Inside a 600 V fused switch, one chassis carries the moulded bases and the switch mechanism. We need 2,000 a year. Lengths count from the box's handle end, heights from the inside of its back, widths from the centre line.

- Two bases sit at height 99.3 mm on M5 screws 117 mm either side: one at lengths 80 and 243 mm, the other at 278 and 353 mm. For longer fuses the second moves 99 mm further on.
- Mechanism plates stand 130 mm either side, with M5 screws at lengths 137 and 213 mm: heights 59.5 and 85.5 mm on the upper one, 85.5 mm on the lower.
- A tie rod pulls the upper plate along the box with up to about 17 N m / 20 mm = 850 N: its 40 mm crank swings 60 degrees to either side of square, which leaves a lever of 40 x cos 60 = 20 mm.
- The back has M5 clearance holes 142 mm either side, at lengths 120 and 405 mm, screwed from behind. These screws also earth the chassis.
- Live straps run beneath, up to height 37 mm, and climb past the handle end at length 48.2 mm. Keep 12.7 mm of air.

A hat section in 1.5 mm DC01 gives a deck for the bases, two flanks for the mechanism plates and feet for the back, all from one blank. The live straps pass through the tunnel underneath. The pull of up to about 850 N runs along the upper flank, the way in which a 402 mm long sheet is stiff.

One base may be moved later and the feet are screwed from behind, so these screws need threads in the pan, not loose nuts. Plain 1.5 mm sheet has 1.5 / 0.8 = 1.9 turns of M5. The turret therefore extrudes and taps 16 collars, 2.8 mm deep, for 3.5 turns. Twelve are in the deck, including the second position of the load base, and four in the feet. Each collar points away from its screw's head, so the seats stay flat.

The feet turn outward, to meet the holes 142 mm from the centre line. The deck starts 62 mm from the handle end, which leaves 13.8 mm of air to the climbing straps. After punching, the blank is bent on the brake and powder coated, with all 16 threads plugged: powder would clog them, and the pan is earthed through the four in the feet.

The model, in build123d:

```python
"""Pan. y counts from the handle end. z runs from the deck's face under the bases toward the box's back, and the upper flank lies at -x.
PAN_H counts from the outside of the back."""

from math import cos, radians, sin
from build123d import *

SHEET = 1.5
BAR = 4.8
LEAF = 2
BEND = 2 * SHEET
CLEAR5 = 5.5
TAP, COLLAR = 5, 1.3  # extruded holes, with 3.5 turns of M5
O, SIDES = Location(), (1, -1)
HUB_X = -173
HUB_Y = 175
PAN_HALF = 130
BRIDGE_SCREWS = [(x, s * 38) for x in (86, 112) for s in SIDES]
BAR_W = 20
JAW_FORM = (BAR, 20, 8)


def slope(gap, lean):
    """Length of a jaw's leaning leg."""
    return (BAR_W / 2 - gap / 2 + LEAF * (3 * cos(radians(lean)) - 2)) / sin(radians(lean))


def grip_height(gap, lean, flat):
    return LEAF * (2 + 3 * sin(radians(lean))) + slope(gap, lean) * cos(radians(lean)) + flat / 2


JAW_DROP = 6
CLIP_SPAN = 99
H_SHIFT = 99
LINK_PITCH = 29
CLIP_Y = HUB_Y + LINK_PITCH
LOAD_Y = CLIP_Y + CLIP_SPAN
JAW_H = -HUB_X - JAW_DROP - grip_height(*JAW_FORM)
DECK_H = JAW_H - BAR
BASE_HIGH = 12
SEAT_HIGH = 14
PAN_H, PAN_Y = DECK_H - SEAT_HIGH - BASE_HIGH, (62, 464)
BASE_SCREW_A = 117
SWITCH_SCREWS = (80, 243)
LOAD_SCREWS = (LOAD_Y - 25, LOAD_Y + 50)
FOOT_A = 142
FOOT_SCREWS = (120, 405)


def rect(x0, y0, x1, y1, r=0):
    return [(x0, y0, r), (x1, y0, r), (x1, y1, r), (x0, y1, r)]


def tongue(x0, x1, length, r=0):
    return [(x0, 0), (x1, 0), (x1, length, r), (x0, length, r)]


def pad(place, amount, outline, holes=(), taper=0, mode=Mode.ADD):
    """Extrudes an outline of (x, y) or (x, y, corner radius), with holes (x, y, d)."""
    with BuildSketch() as sketch:
        Polygon(*[p[:2] for p in outline], align=None)
        for x, y, r in (p for p in outline if any(p[2:])):
            fillet(sketch.vertices().sort_by_distance((x, y, 0))[0], r)
        for x, y, d in holes:
            with Locations((x, y)):
                Circle(d / 2, mode=Mode.SUBTRACT)
    extrude(place * sketch.face(), amount, dir=Plane(place).z_dir, taper=taper, mode=mode)


def flange(place, turn, at, angle, t, outline, holes=(), r=None):
    """Bends a flange off the edge y = at of the turned sheet, along the outline's first side, and returns its place."""
    centre = t + (r or t) if angle > 0 else -(r or t)
    axis = place * Rot(Z=turn) * Pos(0, at, centre)
    root = Wire.make_polygon([(x, 0, z - centre) for x, z, _ in rect(outline[0][0], 0, outline[1][0], t)])
    revolve(axis * Face(root), Axis(axis.position, Plane(axis).x_dir * angle), abs(angle))
    place = axis * Rot(X=angle) * Pos(0, 0, -centre)
    pad(place, t, outline, holes)
    return place


def collars(place, points, z=SHEET):
    with Locations(*[place * Pos(x, y, z) for x, y in points]):
        Cylinder((TAP + SHEET) / 2, 2 * COLLAR)
        Cylinder(TAP / 2, 2 * SHEET, mode=Mode.SUBTRACT)


high = PAN_H - SHEET - 2 * BEND
with BuildPart() as p:
    pad(O, SHEET, rect(BEND - PAN_HALF, PAN_Y[0], PAN_HALF - BEND, PAN_Y[1]))
    for s in SIDES:
        collars(O, [(s * BASE_SCREW_A, y) for y in (*SWITCH_SCREWS, *LOAD_SCREWS, *[y + H_SHIFT for y in LOAD_SCREWS])])
        leg = flange(O, 90 * s, PAN_HALF - BEND, 90, SHEET, tongue(s * PAN_Y[0], s * PAN_Y[1], high),
                     [(s * (HUB_Y + y), PAN_H + HUB_X + x - BEND, CLEAR5) for x, y in BRIDGE_SCREWS[:3 + s]])
        foot = flange(leg, 0, high, -90, SHEET, tongue(s * PAN_Y[0], s * PAN_Y[1], 20))
        collars(foot, [(s * y, FOOT_A - PAN_HALF - SHEET) for y in FOOT_SCREWS], 0)

result = p.part
```
